- Holds four hydraulic hoses above a crane's boom tip, where they come up from a swinging tool and turn back toward the crane.
- Boom: steel tube 50 mm wide and 60 high, corners rounded to 7 mm. Datum: the tube's axis.
- Two twin hose clamps, each with a foot 36 mm across the boom and 30 mm along the hoses, and one M6 bolt through its middle.
- Clamp bolts: 70 mm to each side of the axis and about 73 mm above it.
- The hoses must lean 20° toward the crane as they pass the clamps.
- Load: the weight and tug of the hoses as the tool swings. No fixed figure.
- Outdoors.
- Quantity: 300 a year.

One plate can do this: a saddle that straddles the boom and two wings that take the clamps. I laser-cut it from 5 mm S355 and fold it once by 20°, so the clamps lean with the hoses.

The saddle's slot is 50.4 mm wide, with corners that follow the tube. Its legs reach 28 mm down each flank, so it can be welded on three sides and a tug on the hoses can't rock it. The fold lies 14 mm above the tube and is only 84 mm long, because the wings widen beyond it. They widen fast enough for the clamps' feet, which begin 12 mm past the fold, to lie wholly on the plate. At 184 mm across, they leave 4 mm outside each clamp. The two 6.6 mm holes clear the M6 bolts.

CAD program (FreeCAD, mm):

```python
"""Hose carrier. The boom tube's axis is the z axis, which runs toward the crane; y is up."""

import math

import FreeCAD as App
import Part
from FreeCAD import Vector

WELD_GAP = 0.4                                  # across a part that is welded into a cut hole
CLEARANCE = {6: 6.6, 8: 9, 12: 13.5}
TIP_W = 50
TIP_H = 60
TIP_R = 7
CARRIER_T = 5
CARRIER_R = 10
CARRIER_BEND = 20
CARRIER_FOOT, CARRIER_RISE, CARRIER_WAIST, CARRIER_W, CARRIER_FLANGE = 2, 44, 42, 184, 44
CLAMP_X, CLAMP_S = 70, 27


def rounded(corners):
    """An outline through corners (x, y, radius)."""
    points = [Vector(x, y, 0) for x, y, r in corners]
    ends = []
    for i, (x, y, r) in enumerate(corners):
        p = points[i]
        if not r:
            ends.append((p, None, p))
            continue
        u = (points[i - 1] - p).normalize()
        v = (points[(i + 1) % len(points)] - p).normalize()
        half = u.getAngle(v) / 2
        middle = p + (u + v).normalize() * (r / math.sin(half) - r)
        ends.append((p + u * (r / math.tan(half)), middle, p + v * (r / math.tan(half))))
    edges = []
    for i, (a, middle, b) in enumerate(ends):
        edges.append(Part.LineSegment(ends[i - 1][2], a).toShape())
        if middle:
            edges.append(Part.Arc(a, middle, b).toShape())
    return Part.Face(Part.Wire(edges))


CARRIER_LEG = (TIP_W + WELD_GAP) / 2
CARRIER_OUTLINE = [(-CARRIER_WAIST, CARRIER_RISE, 0), (-CARRIER_LEG - 8, CARRIER_FOOT, 3), (-CARRIER_LEG, CARRIER_FOOT, 0), (-CARRIER_LEG, TIP_H / 2, TIP_R),
                   (CARRIER_LEG, TIP_H / 2, TIP_R), (CARRIER_LEG, CARRIER_FOOT, 0), (CARRIER_LEG + 8, CARRIER_FOOT, 3), (CARRIER_WAIST, CARRIER_RISE, 0)]
CARRIER_WINGS = [(-CARRIER_WAIST, 0, 0), (CARRIER_WAIST, 0, 0), (CARRIER_W / 2, 12, 6), (CARRIER_W / 2, CARRIER_FLANGE, 6),
                 (-CARRIER_W / 2, CARRIER_FLANGE, 6), (-CARRIER_W / 2, 12, 6)]


def past_bend(start, radius, t, angle):
    """The placement in which a sheet goes on after it is folded up about x, y = start from its place in the XY plane."""
    return (App.Placement(Vector(0, start, radius + t), App.Rotation(Vector(1, 0, 0), angle))
            * App.Placement(Vector(0, 0, -radius - t), App.Rotation()))


def bend(half, radius, t, angle, start):
    """The bent strip, 2 x half long, of such a fold."""
    strip = Part.Face(Part.makePolygon([Vector(-half, start, 0), Vector(half, start, 0), Vector(half, start, t),
                                        Vector(-half, start, t), Vector(-half, start, 0)]))
    return strip.revolve(Vector(0, start, radius + t), Vector(1, 0, 0), angle)


CARRIER_WING = past_bend(CARRIER_RISE, CARRIER_R, CARRIER_T, CARRIER_BEND)

# The saddle over the boom, and the wings that take the clamps.
saddle = rounded(CARRIER_OUTLINE).extrude(Vector(0, 0, CARRIER_T))
wings = rounded(CARRIER_WINGS).extrude(Vector(0, 0, CARRIER_T))
for x in (-CLAMP_X, CLAMP_X):
    wings = wings.cut(Part.makeCylinder(CLEARANCE[6] / 2, CARRIER_T + 2, Vector(x, CLAMP_S, -1)))

carrier = saddle.multiFuse([
    bend(CARRIER_WAIST, CARRIER_R, CARRIER_T, CARRIER_BEND, CARRIER_RISE),
    wings.transformed(CARRIER_WING.toMatrix()),
])

result = carrier.removeSplitter()
Part.show(result)
```
